- Left guide for a quadcopter's removable nose, which slides out forward by hand.
- Datum: the rear fixing hole, on the tray's upright metal flank. Sizes are forward, outward and up.
- Fixing: M2 threaded holes at 0 and 34.8 mm forward, both at height 0.
- Nose runner: its edge lies 0.3 mm inside the flank's plane from 4.0 to 5.1 mm up. It then slopes inward at 45 degrees to 1.9 mm inside at 6.7 mm up. The nose widens over the rail from 7.6 mm up.
- A soft pad on the nose, its sole 7.1 mm up and about 38 mm forward, should ride on the rail and push the nose upward.
- Ahead, a guard's rear face runs through 46.0 mm forward at 7.2 mm down, 41.0 at 3.8 up and 42.8 at 7.8 up. Behind, a side shell starts 6.7 mm back.
- Load: 17 N upward from the nose in a 50 g landing.
- 400 a year, used among dust and grass.

The runner slopes at 45 degrees, so the rail's lip has the same slope underneath. The upward push of the pad then centres the nose as well as holding it, and the sliding fit can stay loose.

Sintered PA12 forms this undercut without a mould, and slides well enough on the nose, which is PA12 too. The lip reaches 1.6 mm inward and is 2.5 mm thick at its root, ample for 17 N spread along the runner. Its top is 7.3 mm up, so the pad is squeezed by 0.2 mm. At the front the lip flares away over about 3 mm, which lets the nose find its way in.

The rail is 3.5 mm thick. M2 heads lie in 2.2 mm recesses, just below the outside, and bear on 1.3 mm. The front end follows the guard with a 0.2 mm gap. A third 2.3 mm hole, just ahead of the rear screw, has no use here.

CAD program (CadQuery, mm):

```python
"""Tray rail left, drawn in the quadcopter's coordinates: +X is outward, -Y forward and +Z up.

The brief's datum, the rear fixing hole on the flank, lies at (15, -52.7, 13.2).
"""

import cadquery as cq

M2_CLEAR = 2.3
M2_HEAD_BORE = 4.4
TRAY_X = 15
FOOT_TOP = 16.5
RAIL_SCREWS = [(-52.7, 13.2), (-87.5, 13.2)]
RAIL_X, RAIL_TOP, LIP_X, LIP_Z = 18.5, 20.5, 13.4, 18
RAIL_SECTION = [(TRAY_X, 6.5), (17.5, 6.5), (RAIL_X, 7.5), (RAIL_X, 16.3), (17, RAIL_TOP), (LIP_X, RAIL_TOP), (LIP_X, LIP_Z + TRAY_X - LIP_X), (TRAY_X, LIP_Z)]
RAIL_MOUTH = [(LIP_X, -92), (15.4, -95.5), (LIP_X, -95.5)]  # lead-in
RAIL_SIDE = [(-98.5, 6), (-93.5, 17), (-95.3, 21), (-46.5, 21), (-46.5, 13), (-49.5, 6)]
RAIL_MOUNT = (-58.9, 14.5)


side = cq.Workplane("YZ").polyline(RAIL_SIDE).close().extrude(20)
mouth = cq.Workplane("XY", origin=(0, 0, FOOT_TOP)).polyline(RAIL_MOUTH).close().extrude(5)

rail = (
    cq.Workplane("XZ", origin=(0, -45, 0))
    .polyline(RAIL_SECTION)
    .close()
    .extrude(55)
    .intersect(side)
    .cut(mouth)
    .copyWorkplane(cq.Workplane("YZ", origin=(RAIL_X, 0, 0)))
    .pushPoints(RAIL_SCREWS)
    .cboreHole(M2_CLEAR, M2_HEAD_BORE, 2.2)
    .pushPoints([RAIL_MOUNT])
    .hole(M2_CLEAR)
)

result = rail
```
